The back of a docking cleaning robot needs a cover from 174 mm above the floor up to a shoulder seam, which rises at 9 degrees and is 576 mm high at the back. Positions are offsets from the middle (right negative) and heights. A frame wall 145 mm behind the axle takes screws at ±150, heights 345 and 500. From it project 24 mm charging contacts at (±135, 280), water fittings at (−150, 215) and (−100, 215), and a key switch with a 29 mm bezel at (−110, 355). A 25 mm drain hose emerges at (−50, 262) and is stowed upward in two clips, which M4 screws hold to the cover at (−50, 370) and (−84, 556). A camera needs 44 × 26 mm at (0, 210), and a hand grip 120 × 32 mm at (0, 528), where a person pushes with 130 N. Side panels lap its front edges, 106 mm behind the axle. Splashes reach it; 1,000 a year.

So many openings, wells and curves in one skin call for a moulding. ABS, 3 mm thick, stands splashes and knocks, and the volume pays for the mould, which opens backward.

The rear corners have a radius of up to 91 mm. Their arcs begin 105 mm behind the axle, just ahead of the cover's front edge, so no side wall runs parallel to the pull. The back leans forward by 2 degrees.

Four wells reach in to the frame wall and bear on it, so the screws clamp plastic on steel. The 130 N push comes above all four, so the upper two take about 77 N each.

Contacts and water fittings pass through 34 mm holes, which leaves 5 mm round the contacts. The key sits at the bottom of a 48 mm well, where knocks do not reach it. The hose rises in a niche 46 mm wide and 260 mm high. Fourteen vent slots, 60 by 4 mm, lie beside it.

The model, in CadQuery:

```python
"""Rear cover."""

import math
import cadquery as cq

WALL = 3
INSIDE_R = WALL / 2  # where two moulded walls meet
SKIRT_Z, HEM_Z = 62, 174  # lower edge of bumper and side panels; lower edge of the shells
HULL_HALF, HULL_FRONT, HULL_CORNER, CROWN, LEAN = 236, -373, 150, 650, 2
HULL_REAR, HULL_REAR_CORNER = 200, 95
SEAM_Y, SEAM_Z, SEAM_RISE, SEAM_GAP = -358, 490, 9, 2.4
REAR_RIM_Y = 106
COVER_CUPS = [(side * 150, z) for side in (1, -1) for z in (345, 500)]
VENT_SLOT, VENT_PITCH, VENT_COUNT, VENT_AT = (60, 4), (75, 11), (2, 7), (52, 440)
GRIP_SIZE, GRIP_Z, DOCK_EYE_SIZE, DOCK_EYE_Z = (120, 32), 528, (44, 26), 210
DECK_TOP = 650
TAIL_Y = 145
PORT_Z = 215
DRAIN_PUMP_AT = (-100, 45)
CONTACT_AT, FILL_AT, DRAIN_AT, KEY_AT = (135, 280), (-150, PORT_Z), (DRAIN_PUMP_AT[0], PORT_Z), (-110, 355)  # the dock face
DUMP_AT, DUMP_Z, DUMP_WELL = (-50, 30), (260, 625), (46, (236, 496))  # a hose drains the dirty tank without power; its mouth is stowed above the tank's lid
DUMP_CLIPS = [(DUMP_AT[0], 370), (-84, 556)]
KEY_WELL = 48


def tan(degrees):
    return math.tan(math.radians(degrees))


def frontal(y):
    """A workplane that faces the nose: x across, z up."""
    return cq.Workplane("XZ", origin=(0, y, 0))


def mid(pair):
    return (pair[0] + pair[1]) / 2


def span(pair):
    return abs(pair[1] - pair[0])


def oblong(u, v, corner, grow=0.0):
    """A rectangle between the limits u and v, grown all round."""
    return (
        cq.Sketch()
        .push([(mid(u), mid(v))])
        .rect(span(u) + 2 * grow, span(v) + 2 * grow)
        .reset()
        .vertices()
        .fillet(corner + grow)
        .reset()
    )


def about(centre, size):
    return centre - size / 2, centre + size / 2


FAR = 900


def plan(half, front, rear, corner, rear_corner, inset=0.0):
    """The body seen from above: a crowned nose, flat sides and round corners."""
    half, front, rear, crown = half - inset, front + inset, rear - inset, CROWN - inset
    nose = front + crown - math.sqrt(crown**2 - half**2)
    return (
        cq.Sketch()
        .arc((-half, nose), (0, front), (half, nose))
        .segment((half, nose), (half, rear))
        .segment((half, rear), (-half, rear))
        .segment((-half, rear), (-half, nose))
        .assemble()
        .reset()
        .vertices("<Y")
        .fillet(corner - inset)
        .reset()
        .vertices(">Y")
        .fillet(rear_corner - inset)
        .reset()
    )


def leaned(z):
    """How far the hull has drawn in at height z."""
    return (z - SKIRT_Z) * tan(LEAN)


def hull_plan(z, inset):
    return plan(HULL_HALF, HULL_FRONT, HULL_REAR, HULL_CORNER, HULL_REAR_CORNER, inset + leaned(z))


def hull(inset):
    return (
        cq.Workplane("XY", origin=(0, 0, SKIRT_Z))
        .placeSketch(
            hull_plan(SKIRT_Z, inset),
            hull_plan(DECK_TOP, inset).moved(cq.Location(cq.Vector(0, 0, DECK_TOP - SKIRT_Z))),
        )
        .loft(ruled=True)
    )


def seam_height(y, lift=0.0):
    return SEAM_Z + lift + (y - SEAM_Y) * tan(SEAM_RISE)


def cup(foot, inset, d=11):
    """The round well of a cover screw or of the key. Its floor grows by inset, and its radius by three quarters of that; the floor's inner face lies at foot."""
    x, y, z = foot
    r, length = (d + 1.5 * inset) / 2, 70
    return cq.Workplane(
        obj=cq.Solid.makeCone(
            r, r + length * tan(1.5), length, cq.Vector(x, y + WALL - inset, z), cq.Vector(0, 1, 0)
        )
    )


HOSE_WELL_Y = TAIL_Y + 1 + WALL


def hose_well(inset):
    """The niche of the dump hose, grown by inset."""
    wide, heights = DUMP_WELL
    across = about(DUMP_AT[0], wide)
    floor_y = HOSE_WELL_Y - inset
    return (
        frontal(floor_y)
        .placeSketch(
            oblong(across, heights, 20, inset),
            oblong(across, heights, 20, inset + 1.3).moved(cq.Location(cq.Vector(0, 0, floor_y - HULL_REAR))),
        )
        .loft(ruled=True)
    )


def rear_skin(inset):
    """The hull with the wells of key, hose and screws, each rounded at its floor and its mouth."""
    wide_wells = [cup((KEY_AT[0], TAIL_Y + 1, KEY_AT[1]), inset, KEY_WELL), hose_well(inset)]
    screw_wells = [cup((x, TAIL_Y, z), inset) for x, z in COVER_CUPS]
    skin = hull(inset)
    for wells, floor, mouth, (near, far) in (
        (wide_wells, INSIDE_R + inset, INSIDE_R + WALL - inset, (20, 140)),
        (screw_wells, INSIDE_R, INSIDE_R, (145, 155)),
    ):
        for well in wells:
            skin = skin.cut(well.faces("<Y").edges().fillet(floor))
        # the mouths lie behind y = 178, the wells' other edges in front of it
        skin = (
            skin.edges()
            .filter(lambda e: e.Center().y > 178 and near < abs(e.Center().x) < far)
            .fillet(mouth)
        )
    return skin


DUMP_HOLE = (DUMP_AT[0], DUMP_Z[0] + 2)

# behind the rim, above the hem and below the seam
extent = (
    cq.Workplane("YZ")
    .polyline(
        [
            (REAR_RIM_Y, HEM_Z),
            (FAR, HEM_Z),
            (FAR, seam_height(FAR, -SEAM_GAP / 2)),
            (REAR_RIM_Y, seam_height(REAR_RIM_Y, -SEAM_GAP / 2)),
        ]
    )
    .close()
    .extrude(FAR, both=True)
)

depth = HULL_REAR - TAIL_Y + 5
holes = (
    frontal(HULL_REAR)
    .pushPoints(COVER_CUPS + DUMP_CLIPS)
    .circle(4.5 / 2)
    .pushPoints([CONTACT_AT, (-CONTACT_AT[0], CONTACT_AT[1]), FILL_AT, DRAIN_AT, KEY_AT, DUMP_HOLE])
    .circle(34 / 2)
    .extrude(depth)
)
vents = (
    frontal(HULL_REAR)
    .center(*VENT_AT)
    .rarray(*VENT_PITCH, *VENT_COUNT)
    .slot2D(*VENT_SLOT)
    .extrude(depth)
)

cover = rear_skin(0).cut(rear_skin(WALL)).intersect(extent).cut(holes).cut(vents)
for (wide, high), z in ((GRIP_SIZE, GRIP_Z), (DOCK_EYE_SIZE, DOCK_EYE_Z)):
    cover = cover.cut(
        frontal(HULL_REAR).placeSketch(oblong(about(0, wide), about(z, high), 4, 0.3)).extrude(depth)
    )

result = cover
```
